Between the robot's drum-shaped cover and its flat deck we need a ring that closes the gap and hides the drum's screws. Datum: body axis and floor, x left, y back.

- Deck: a disc of radius 213, underside at 319, top at 322. Four M6 screws at (±92, ±154) draw it down toward a flat frame ring, whose top is at 316.
- Below the deck, keep clear of: everything inside radius 150; 16 mm grommets at (±193, 0); a button with a 22 mm nut at (−152, 88); 9.5 mm screw heads at (±135, ±150); M3 screw ends at (±11, −172).
- Drum: outer radius 231, top at 265, with screws at 255.
- Four sensors at radius 232, height 253, look outward and down at 45 degrees from under your part.

Stay within radius 260. People will bump it and lean on it. Quantity 120 a year; large hard moulds are out.

One formed ring of 3 mm ABS does it, drawn over a plug and routed. It needs no fixings of its own: a flat ledge lies between deck and frame ring, and the deck's screws clamp it.

The ledge is open inside radius 152, with holes for the deck's screws, the grommets, button, screw heads and screw ends. The lip round the deck starts 1 mm outside its edge and flares by 20 degrees, and the outer side leans in by 3 degrees, so the sheet comes off the plug. The top stands 2 mm above the deck and hides its cut edge. A 22 mm radius outside leaves no sharp edge to bump into at the top. The routed lower edge is the ring's widest point, and left square it would be a sharp edge to bump into: its outer corner is rounded by 1 mm after routing.

The side ends at height 245 and radius 251. That covers the drum's screws at 255. The wall's inner edge, at radius 248, comes nearest to the sensors' line of sight, which passes it at 253 − 16 = 237 mm, 8 mm below. Square to the line that is 5.7 mm, and the sensors' 8 mm lenses reach 4 mm from it, so their view stays free.

CAD program (FreeCAD, mm):

```python
"""Shoulder."""

import math
import FreeCAD as App
import Part
from FreeCAD import Vector

SIDES = (1, -1)  # left, right
CLEAR = {2: 2.4, 2.5: 2.9, 3: 3.4, 4: 4.5, 5: 5.5, 6: 6.6}  # screw clearance holes, ISO 273


def tan(degrees):
    return math.tan(math.radians(degrees))


def corners(dx, dy, centre=(0, 0)):
    return [(centre[0] + i * dx, centre[1] + j * dy) for i in SIDES for j in SIDES]


WALL = 3
SHOULDER_Z, SHOULDER_R, SHOULDER_DRAFT, SHOULDER_CORNER, SHOULDER_LIP, SHOULDER_LIP_DRAFT = (245, 324), 251, 3, 22, 4, 20
SHOULDER_EDGE = 1  # rounds the lower edge's outer corner, after routing
LEDGE_R = 152  # the shoulder's ledge and the frame ring under it are open inside this radius
POST_HEAD_ROOM = 12  # holes in the ledge round the post screws
DECK_Z, DECK_R, PLATE_T = 322, 213, 3
DECK_SCREWS = corners(92, 154)
GROMMETS, GROMMET_HOLE = [(s * 193, 0) for s in SIDES], 16
START_AT = (-152, 88)
START_HOLE = 19.2
DEPTH_BACK_Y = -184
DEPTH_SCREW_X = 22.5
DEPTH_FOOT_Y = 12
POSTS = corners(135, 150)


def holes(d, span, spots=((0, 0),)):
    """Round cutters between two heights."""
    return [Part.makeCylinder(d / 2, max(span) - min(span), Vector(x, y, min(span))) for x, y in spots]


def rounded_face(turns):
    """A face in the XZ plane from ((x, z), corner radius) pairs."""
    points = [Vector(x, 0, z) for (x, z), _ in turns]
    starts, ends, arcs = [], [], []
    for i, (_, radius) in enumerate(turns):
        p = points[i]
        if not radius:
            starts.append(p)
            ends.append(p)
            arcs.append(None)
            continue
        back = (points[i - 1] - p).normalize()
        ahead = (points[(i + 1) % len(points)] - p).normalize()
        half = back.getAngle(ahead) / 2
        reach = radius / math.tan(half)
        middle = p + (back + ahead).normalize() * (radius / math.sin(half) - radius)
        starts.append(p + back * reach)
        ends.append(p + ahead * reach)
        arcs.append(Part.Arc(starts[-1], middle, ends[-1]).toShape())
    edges = []
    for i, arc in enumerate(arcs):
        if arc:
            edges.append(arc)
        edges.append(Part.LineSegment(ends[i], starts[(i + 1) % len(starts)]).toShape())
    return Part.Face(Part.Wire(edges))


def shoulder_body(inset=0, over=0, edge=0):
    low, high, seat = SHOULDER_Z[0] - over, SHOULDER_Z[1] - inset, DECK_Z - PLATE_T
    side = lambda z: SHOULDER_R - inset - (z - SHOULDER_Z[0]) * tan(SHOULDER_DRAFT)
    lip = lambda z: DECK_R + 1 + (z - seat) * tan(SHOULDER_LIP_DRAFT) + inset / math.cos(math.radians(SHOULDER_LIP_DRAFT))
    turns = [((side(high), high), SHOULDER_CORNER - inset), ((lip(high), high), SHOULDER_LIP - inset), ((lip(seat - inset), seat - inset), 0.5 + inset)]
    section = rounded_face([((0, low), 0), ((side(low), low), edge), *turns, ((0, seat - inset), 0)])
    return section.revolve(Vector(0, 0, 0), Vector(0, 0, 1), 360)


def ledge_openings():
    """What passes through both the shoulder's ledge and the frame ring under it."""
    span = (0, DECK_Z)
    return (
        holes(2 * LEDGE_R, span)
        + holes(GROMMET_HOLE + 8, span, GROMMETS)
        + holes(START_HOLE + 10, span, [START_AT])
    )


DEPTH_FOOT_SCREWS = [(s * DEPTH_SCREW_X / 2, DEPTH_BACK_Y + DEPTH_FOOT_Y) for s in SIDES]

shoulder = shoulder_body(edge=SHOULDER_EDGE)
shoulder = shoulder.cut(shoulder_body(WALL, 1))
shoulder = shoulder.cut(
    ledge_openings()
    + holes(POST_HEAD_ROOM, (0, DECK_Z), POSTS)
    + holes(CLEAR[6], (0, DECK_Z), DECK_SCREWS + DEPTH_FOOT_SCREWS)
)

result = shoulder
Part.show(result)
```
